The two pressed steel halves of a hand hoist's casing need tying together near one lower corner, where they would otherwise spread or be squeezed in. Their inner faces stand 74.6 mm apart, each wall is 2.66 mm thick, and each has a 6.6 mm hole on a common axis square to the walls. The rope load bypasses this point, so the part sees only its own clamping force and knocks on the casing; it works outdoors, 3,000 are needed a year, and it should stand in the first half by itself while a fitter lowers the second half on.

A solid bar with a thread in each end does both jobs: its length sets the gap, and a screw from each side ties the walls to it. The fitter fixes it to one half first, so it stays put while the other half goes on.

It is sawn from 9.525 mm bright bar, faced to 74.6 mm and tapped M6. That diameter leaves a 1.5 mm ring of contact round each 6.6 mm hole and 1.8 mm of wall outside the thread.

An M6 × 12 screw reaches 9.3 mm into the bar. The thread is 13 mm deep, so the screw can't bottom before it clamps, and the 5 mm tapping hole runs on to 17 mm to give the tap room.

Free-cutting steel 11SMnPb30 suits the turning and tapping, and the load is small. Zinc plating covers the outdoor use.

CAD program (FreeCAD, mm):

```python
"""Threaded spacer."""

import FreeCAD as App
import Part
from FreeCAD import Vector

DEEP = 37.3
SPACER_D = 9.525
SPACER_THREAD = 13


def drilled(d, depth):
    """A blind hole down from z = 0, with the drill's point."""
    bore = Part.makeCylinder(d / 2, depth + 5, Vector(0, 0, -depth))
    point = Part.makeCone(0, d / 2, 0.3 * d, Vector(0, 0, -depth - 0.3 * d))
    return bore.fuse(point)


thread = Part.makeCylinder(6 / 2, SPACER_THREAD, Vector(0, 0, -SPACER_THREAD))
hole = drilled(5, SPACER_THREAD + 4).fuse(thread).translated(Vector(0, 0, DEEP))

half = Part.makeCylinder(SPACER_D / 2, DEEP).cut(hole)
result = half.fuse(half.mirror(Vector(0, 0, 0), Vector(0, 0, 1)))

Part.show(result)
```
